This housing runs from a robot's elbow to its wrist; 300 a year. Its weight burdens every joint before it. Datum: elbow axis, arm's mid-plane; x forward, y across, z up. The wrist line lies at z −55.

- Elbow reducer: face y −170, 360 mm body, sixteen M16 on a 400 mm circle.
- Elbow motor: face y 165, 180 mm pilot, four M12 on a 215 mm circle.
- Wrist: face x 560, 250 mm spigot, sixteen M10 on a 274 mm circle.
- Motor plate, 252 × 532 mm: closes the rear at x −325 with eight M8.
- Gears run in oil ahead of that plate. Their shafts need bearings at x −195: 95 mm outside on the wrist line, 52 mm outside 168 above and below. The space beyond stays dry.
- Cable retractor on top: M10 threads at x −290 and −170, y ±98, z 232.

The elbow holds 10.1 kN m, 28.9 at peak. The wrist joint bears 6 kN m of bending.

Low weight and a closed, many-sided shape lead to a sand casting in aluminium A356. Patterns pay at 300 a year.

The shell tapers from a tall rear box to a round nose of 300 mm. At x 400 its walls are 19 to 22 mm thick. The load bends that section with about 7 kN m, roughly 6 MPa, so the walls serve stiffness and sound casting.

A bulkhead at x −195 carries the three bearings and holds back the oil. It is the floor of the gear room when the arm points down, so the two outer seats are cast blind. Only the middle one is open, with an 80 mm seat behind the bearing for a shaft seal.

The elbow reducer and its motor face each other across the arm, with a passage between them for their shaft. Two ribs across the top carry the retractor. Cast bosses take oil plugs and cable clamps, so the shell need not be thick everywhere.

The lifting lug on top, at x −228, has an 18 mm eye across it at z 262: without one, no shackle could hold it, and a sling could slip off. The eye takes the 16 mm pin of a 2 t shackle, whose jaw passes over the 18 mm lug with room to spare; a 14 mm eye would need a smaller shackle, with a jaw of 19 mm at most. It leaves 7 mm of metal round the top. The arm with its elbow reducer, about 230 kg, shears that at 2260 N / (2 × 7 × 18 mm²) = 9 MPa. The shackle goes on only while the retractor is off, as the retractor's rail stands 5 mm from the lug.

The part in FreeCAD (millimetres):

```python
"""Arm."""

import math
import FreeCAD as App
import Part
from FreeCAD import Vector

X, Y, Z = Vector(1, 0, 0), Vector(0, 1, 0), Vector(0, 0, 1)


def frame(at, z, x=None):
    """A place whose z axis points along z."""
    x = x or (X if abs(z.x) < 1e-9 else Z.cross(z))
    return App.Placement(Vector(at), App.Rotation(x, z.cross(x), z, "ZXY"))


def spin(angle):
    return App.Placement(Vector(), App.Rotation(Z, angle))


XZ = frame((0, 0, 0), -Y)
DROP = -55
LEAD = 1
OIL_WAY = 10
PITCH = {3: 0.5, 4: 0.7, 5: 0.8, 6: 1, 8: 1.25, 10: 1.5, 12: 1.75, 16: 2, 20: 2.5}


def polar(r, angle):
    return r * math.cos(math.radians(angle)), r * math.sin(math.radians(angle))


def circle_of(r, count, start=0.5):
    """Evenly spaced points; start is in pitches."""
    return [polar(r, (k + start) * 360 / count) for k in range(count)]


def corners(w, h, x=0, y=0):
    return [(x + i * w / 2, y + j * h / 2) for i, j in ((-1, -1), (1, -1), (1, 1), (-1, 1))]


def outline(points):
    """A face through corners (x, y), or (x, y, radius) where they are rounded."""
    p, stops, edges = [Vector(q[0], q[1], 0) for q in points], [], []
    for k, q in enumerate(points):
        a, b = (p[k - 1] - p[k]).normalize(), (p[(k + 1) % len(p)] - p[k]).normalize()
        if len(q) > 2 and q[2]:
            half = math.acos(a.dot(b)) / 2
            back = q[2] / math.tan(half)
            stops.append([p[k] + a * back, p[k] + (a + b).normalize() * (q[2] / math.sin(half) - q[2]), p[k] + b * back])
        else:
            stops.append([p[k]])
    for here, following in zip(stops, stops[1:] + stops[:1]):
        if len(here) == 3:
            edges.append(Part.Arc(*here).toShape())
        if (here[-1] - following[0]).Length > 1e-6:
            edges.append(Part.LineSegment(here[-1], following[0]).toShape())
    return Part.Face(Part.Wire(edges))


def oblong(w, h, r=0, x=0, y=0):
    return outline([(*c, r) for c in corners(w, h, x, y)])


def hull(*circles):
    """The face that a band round circles (x, y, r), given anticlockwise, encloses."""
    pairs = list(zip(circles, circles[1:] + circles[:1]))
    leave = [math.degrees(math.atan2(b[1] - a[1], b[0] - a[0]) - math.acos((a[2] - b[2]) / math.dist(a[:2], b[:2]))) for a, b in pairs]
    edges = []
    for k, (a, b) in enumerate(pairs):
        span = (leave[k] - leave[k - 1]) % 360
        arc = [Vector(a[0], a[1], 0) + Vector(*polar(a[2], leave[k] - span * f)) for f in (1, 0.5, 0)]
        end = Vector(b[0], b[1], 0) + Vector(*polar(b[2], leave[k]))
        edges += [Part.Arc(*arc).toShape(), Part.LineSegment(arc[2], end).toShape()]
    return Part.Face(Part.Wire(edges))


def turned(points, at):
    """A round piece from corners (r, z), revolved about the z axis of a place."""
    section = outline(points).transformed(XZ.toMatrix())
    return section.revolve(Vector(), Z, 360).transformed((at * spin(200)).toMatrix())


def bar(d, z0, z1, at):
    """A round bar along the z axis of a place."""
    return Part.makeCylinder(d / 2, z1 - z0, Vector(0, 0, z0)).transformed((at * spin(200)).toMatrix())


def slab(sketch, z0, z1, at=App.Placement(), low=0, high=0):
    """A sketch extruded from z0 to z1, its lower and upper edges rounded."""
    solid = sketch.translated(Vector(0, 0, z0)).extrude(Z * (z1 - z0))
    for radius, end in ((low, 0), (high, -1)):
        if radius:
            face = sorted(solid.Faces, key=lambda f: f.CenterOfMass.z)[end]
            solid = solid.makeFillet(radius, face.Edges)
    return solid.transformed(at.toMatrix())


def across(sketch, y0, y1, near=0, far=0):
    """A sketch in (x, z) extruded from y0 to y1, the edges at y0 and y1 rounded."""
    return slab(sketch, -y1, -y0, XZ, far, near)


def spline(points, start, end):
    """A cubic spline through points at parameters 0, 1, 2..., with its derivatives at both ends."""
    n = len(points) - 1
    ways = [start, *((b - a) / 2 for a, b in zip(points, points[2:])), end]
    for _ in range(40):
        for k in range(1, n):
            ways[k] = ((points[k + 1] - points[k - 1]) * 3 - ways[k - 1] - ways[k + 1]) / 4
    inner = [points[k] * 2 - points[k + 1] + (ways[k] * 2 + ways[k + 1]) / 3 for k in range(1, n)]
    poles = [points[0], points[0] + start / 3, *inner, points[n] - end / 3, points[n]]
    curve = Part.BSplineCurve()
    curve.buildFromPolesMultsKnots(poles, [4] + [1] * (n - 1) + [4], [float(k) for k in range(n + 1)], False, 3)
    return curve.toShape()


def contour(x, y0, y1, z0, z1, above, below, spans=16):
    """A superellipse across X, drafted from the parting at its own z = 0, which is the arm's mid-plane y = 0. Powers: 2 is an ellipse, 8 nearly square."""
    y, half, edges = (y0 + y1) / 2, (y1 - y0) / 2, []
    for high, power in ((z1, above), (z0, below)):
        lean = min(math.tan(math.radians(1.5)) * abs(high), 0.6 * half)
        turns = [k * math.pi / 400 for k in range(401)]
        rise = [math.sin(t) ** (2 / power) if 0 < k < 400 else 0 for k, t in enumerate(turns)]
        wide = [math.copysign(abs(math.cos(t)) ** (2 / power), math.cos(t)) for t in turns]
        fine = [Vector(x, y + (half - lean * r) * w, high * r) for w, r in zip(wide, rise)]
        run = [0]
        for a, b in zip(fine, fine[1:]):
            run.append(run[-1] + (b - a).Length)
        points = [fine[0]]
        for k in range(1, spans):
            s = run[-1] * k / spans
            i = next(j for j, length in enumerate(run) if length > s) - 1
            points.append(fine[i] + (fine[i + 1] - fine[i]) * ((s - run[i]) / (run[i + 1] - run[i])))
        points.append(fine[-1])
        start, end = [Vector(0, -lean, side * high).normalize() * (run[-1] / spans) for side in (1, -1)]
        edges.append(spline(points, start, end))
    return Part.Wire(edges)


def lofted(rows, count=18):
    """A smooth body through rows (x, y0, y1, z0, z1, power above, power below), lofted at even steps."""
    steps = [math.hypot(b[0] - a[0], max(abs(v - u) for u, v in zip(a[1:5], b[1:5]))) for a, b in zip(rows, rows[1:])]
    rates = [[(v - u) / h for u, v in zip(a, b)] for a, b, h in zip(rows, rows[1:], steps)]
    slopes = [rates[0], *([2 * p * q / (p + q) if p * q > 0 else 0 for p, q in zip(a, b)] for a, b in zip(rates, rates[1:])), rates[-1]]
    wires = []
    for i in range(count):
        s, k = i * sum(steps) / (count - 1), 0
        while k < len(steps) - 1 and s > steps[k]:
            s, k = s - steps[k], k + 1
        t, h = s / steps[k], steps[k]
        row = [(1 - t) ** 2 * ((1 + 2 * t) * a + t * h * p) + t * t * ((3 - 2 * t) * b + (t - 1) * h * q)
               for a, b, p, q in zip(rows[k], rows[k + 1], slopes[k], slopes[k + 1])]
        wires.append(contour(*row).transformed(XZ.toMatrix()))
    return Part.makeLoft(wires, True, False, False, 8)


class Seat:
    def __init__(self, at, along, d, depth, inner=None):
        self.at, self.along, self.d, self.depth, self.inner = Vector(at), along, d, depth, inner

    def tool(self):
        r = self.d / 2
        return turned([(0, -0.5), (r + LEAD + 0.5, -0.5), (r, LEAD), (r, self.depth), (0, self.depth)], frame(self.at, self.along))


def drilled(at, along, d, depth, thread=0, full=0):
    """The tool for a drilled hole, as wide as its thread down to full."""
    mouth = [(thread / 2, -0.5), (thread / 2, full), (d / 2, full)] if thread else [(d / 2, -0.5)]
    return turned([(0, -0.5), *mouth, (d / 2, depth), (0, depth + 0.3 * d)], frame(at, along))


def tapped(at, along, thread, full, pitch=None):
    pitch = pitch or PITCH[thread]
    return drilled(at, along, round(thread - pitch + 0.01, 1), full + 3 * pitch, thread, full)


def boss(at, depth=25):
    """A cast boss under a screwed-in fitting."""
    return turned([(0, -depth), (14 + depth / 5, -depth), (14, 0), (0, 0)], at)


def inward(at):
    return at.Rotation.multVec(-Z)


def socket(at, thread=10, pitch=None, depth=15):
    return tapped(at.Base, inward(at), thread, depth, pitch)


def screws(size, length, grip, on, spots):
    """The tapped holes for a pattern of ISO 4762 screws, class 12.9, set with thread lock: their heads bear on the plane "on", and they pass through "grip"."""
    return [tapped(on.multVec(Vector(x, y, -grip)), inward(on), size, length - grip + 2 * PITCH[size]) for x, y in spots]


def dowels(d, on, spots):
    """The reamed holes for ISO 2338 pins across the joint face "on", pressed into the piece under it."""
    return [drilled(on.multVec(Vector(x, y, 0)), inward(on), d, round(2.5 * d) / 2 + 1) for x, y in spots]


def oil_port(at, depth):
    """The thread of a screw plug, and its passage to the oil."""
    return [socket(at, 14, 1.5), drilled(at.Base, inward(at), OIL_WAY, depth)]


# AC servomotor 8 kW, 4000 rpm, 50 N m at rest, 108 peak, with 24 V brake of 85 N m and resolver
BIG_PILOT, BIG_CIRCLE, BIG_SCREW, BIG_FLANGE = 180, 215, 12, 18
MODULE, WRIST_TEETH = 3, (48, 64)
STACK = MODULE * sum(WRIST_TEETH) / 2
PAD_Y, ARM_REAR, PLATE_T = 165, -325, 20
A3_MOTOR_AT = frame((0, PAD_Y, 0), -Y, -X)
A3_MOTOR_SCREWS = screws(BIG_SCREW, 40, BIG_FLANGE, A3_MOTOR_AT * frame((0, 0, -BIG_FLANGE), -Z), circle_of(BIG_CIRCLE / 2, 4))
R3_BODY, R3_Z0, R3_Z1 = 360, 80, 115
R4_Z0, R4_AT = 22, frame((670, 0, DROP), -X, Z)
ARM_NOSE = 560
ARM_SIDE = -170
BULKHEAD = -195
RIBS_X, RIB_Y, RIB_Z = (-290, -170), 98, 232
ARM_ROWS = [(ARM_REAR, -322, 212, -126, 126, 14, 14), (-190, -316, 212, -130, 130, 10, 10), (-40, -258, 204, -140, 148, 4, 3.2),
            (100, -219, 180, -146, 156, 3, 2.3), (250, -207, 142, -150, 157, 2.5, 2.1), (400, -205, 112, -151, 152, 2.2, 2.1),
            (ARM_NOSE, -205, 95, -150, 150, 2.03, 2.03)]  # x, z0, z1, -y1, -y0
ARM_ROOM = [(BULKHEAD + 26, -288, 188, -114, 108, 6, 6), (-40, -234, 184, -124, 106, 4, 3.2), (100, -199, 160, -130, 114, 3.2, 2.4),
            (250, -188, 122, -132, 125, 2.6, 2.1), (400, -186, 92, -131, 130, 2.2, 2.1),
            (480, -183, 76, -127, 127, 2.1, 2.1), (520, -172, 62, -117, 117, 2, 2), (600, -170, 60, -115, 115, 2, 2)]
ELBOW, LINE = frame((0, 0, 0), -Y), frame((0, 0, DROP), X, Y)
A3_RING, A3_FLANGE, SECTOR_T = circle_of(200, 16), ELBOW * frame((0, 0, R3_Z1 - R3_Z0 - ARM_SIDE), Z), 40
A3_CASE_SCREWS = screws(16, 70, R3_Z1 - R3_Z0, A3_FLANGE, A3_RING[:2] + A3_RING[6:])
SECTOR_SCREWS = screws(16, 110, R3_Z1 - R3_Z0 + SECTOR_T, A3_FLANGE * frame((0, 0, SECTOR_T), Z), A3_RING[2:6])
A3_CASE_DOWELS = dowels(16, ELBOW * frame((0, 0, -ARM_SIDE), Z), [(-200, 0)])
NOSE_DOWELS = dowels(8, LINE * frame((0, 0, ARM_NOSE), Z), [(137, 0)])
RETAINER_AT, RETAINER_T = LINE * frame((0, 0, BULKHEAD), -Z), 3
RETAINER_SPOTS = corners(82, 82) + corners(72, 2 * STACK)
RETAINER_SCREWS = screws(5, 16, RETAINER_T, RETAINER_AT * frame((0, 0, RETAINER_T), Z), RETAINER_SPOTS)
A4_CASE_SCREWS = screws(10, 110, 88, R4_AT * frame((0, 0, R4_Z0), -Z), circle_of(137, 16))
PLATE_AT = LINE * frame((0, 0, ARM_REAR - PLATE_T), Z)
PLATE_SCREWS = screws(8, 30, 11, PLATE_AT * frame((0, 0, 9), -Z), [(x, y) for x in (-106, 106) for y in (-220, -110, 110, 220)])
RAIL_SCREWS = [h for s in (1, -1) for h in screws(10, 25, 5, frame((0, s * (RIB_Y + 5), RIB_Z), Y * s), [(x, 0) for x in RIBS_X])]
ARM_CLAMPS = [frame((150, 150, 120), Y), frame((-170, 146, 150), Y)]
ARM_OIL, ARM_WEEP = [frame((-240, 0, -326), -Z), frame((-250, 134, -10), Y)], LINE * spin(241) * frame((155, 0, 505), X)
ARM_SOCKETS = [LINE * spin(a) * frame((153, 0, 392), X) for a in (225, 238)]  # for the user's fittings
BRACKET_X, BRACKET_Z = 425, 150
BRACKET_SCREWS = screws(8, 20, 4, frame((BRACKET_X, 0, BRACKET_Z + 4), Z), [(-50, 10), (50, 10)])
WINDOW = Seat((270, 160, DROP), -Y, 80, 45)
SEAL_SEAT, SEAL_BOSS, BLIND_DEPTH = 12, (104, 16), 18
TUBE_SEAT, PINION_SEATS = Seat((BULKHEAD, 0, DROP), X, 95, 18), [Seat((BULKHEAD, 0, DROP + s * STACK), X, 52, 15, 42) for s in (1, -1)]
BULKHEAD_SEAT = Seat((BULKHEAD + TUBE_SEAT.depth, 0, DROP), X, 80, SEAL_SEAT, 72)
ARM_SEATS = [Seat((0, ARM_SIDE, 0), Y, R3_BODY, 17), Seat((0, PAD_Y, 0), -Y, BIG_PILOT, 6), WINDOW, Seat((ARM_NOSE, 0, DROP), -X, 250, 8),
             TUBE_SEAT, *PINION_SEATS, BULKHEAD_SEAT]
LUG_EYE = drilled(Vector(-228, -126, 262), Y, 18, 19)  # through the lifting lug, for the 16 mm pin of a 2 t shackle
ARM_HOLES = [LUG_EYE, *A3_CASE_SCREWS, *A4_CASE_SCREWS, *A3_MOTOR_SCREWS, *PLATE_SCREWS, *BRACKET_SCREWS,
             *RAIL_SCREWS, *SECTOR_SCREWS, *RETAINER_SCREWS, *(socket(at) for at in ARM_CLAMPS),
             *(socket(at, 12, depth=26) for at in ARM_SOCKETS), *(h for at in [*ARM_OIL, ARM_WEEP] for h in oil_port(at, 40))]
ARM_REAMED = A3_CASE_DOWELS + NOSE_DOWELS


def arm_skin():
    skin = lofted(ARM_ROWS)
    skin = skin.fuse(turned([(0, 25), (185, 25), (222, 85, 60), (220, -ARM_SIDE), (0, -ARM_SIDE)], ELBOW))
    spread = 75 * math.tan(math.radians(3))
    pad = [oblong(204, 204, 24).translated(Vector(0, 0, -PAD_Y)).OuterWire,
           oblong(204 + 2 * spread, 204 + 2 * spread, 24 + spread).translated(Vector(0, 0, 75 - PAD_Y)).OuterWire]
    skin = skin.fuse(Part.makeLoft(pad, True, True).transformed(XZ.toMatrix()))
    skin = skin.fuse(turned([(0, 0), (52, 0), (56, 40), (0, 40)], frame(WINDOW.at, -Y)))
    for x in RIBS_X:
        skin = skin.fuse(across(hull((x, RIB_Z, 16), (x, 195, 24)), -RIB_Y, RIB_Y))
    skin = skin.fuse(across(hull((-228, 262, 16), (-228, 185, 32)), -126, -108, near=6))  # lifting lug
    skin = skin.fuse([boss(at, 85) for at in ARM_CLAMPS] + [boss(at) for at in [*ARM_OIL, ARM_WEEP]])
    skin = skin.fuse(slab(oblong(130, 40, 14, BRACKET_X, 5), 80, BRACKET_Z))
    return skin.removeSplitter()


def arm_room():
    room = lofted(ARM_ROOM)
    gears = [(84, -250, 50), (84, -85, 30), (108, -45, 40), (108, 45, 40), (84, 85, 30), (84, 250, 50)]
    room = room.fuse(slab(outline(gears + [(-x, -y, r) for x, y, r in gears]), ARM_REAR - 40, BULKHEAD - 6, LINE))
    room = room.fuse(slab(oblong(212, 492, 44), ARM_REAR + 34, BULKHEAD + 3, LINE, low=12, high=6))
    room = room.cut([bar(16, -10, 0, RETAINER_AT * frame((x, y, 0), Z)) for x, y in RETAINER_SPOTS])
    room = room.cut([bar(s.d + 24, 0, 10, frame(s.at, X)) for s in [TUBE_SEAT, *PINION_SEATS]])
    room = room.cut(bar(SEAL_BOSS[0], 0, SEAL_BOSS[1], frame(BULKHEAD_SEAT.at, X)))
    room = room.removeSplitter()
    room = room.fuse([bar(s.inner, -5, BLIND_DEPTH, frame(s.at, X)) for s in PINION_SEATS])
    room = room.fuse(bar(BULKHEAD_SEAT.inner, -5, 40, frame(TUBE_SEAT.at, X)))
    room = room.fuse(turned([(0, -200), (52, -200), (52, 20 - PAD_Y), (82, 28 - PAD_Y, 12), (82, 64), (185, 64, 8), (186, 155), (177, 155), (177, 200), (0, 200)], ELBOW))
    room = room.fuse(bar(74, 80, 200, frame((WINDOW.at.x, 0, DROP), Y)))
    return room.removeSplitter()


arm = arm_skin().cut(arm_room())
for seat in ARM_SEATS:
    arm = arm.cut(seat.tool())
arm = arm.cut(ARM_HOLES + ARM_REAMED)

result = arm.removeSplitter()
Part.show(result)
```
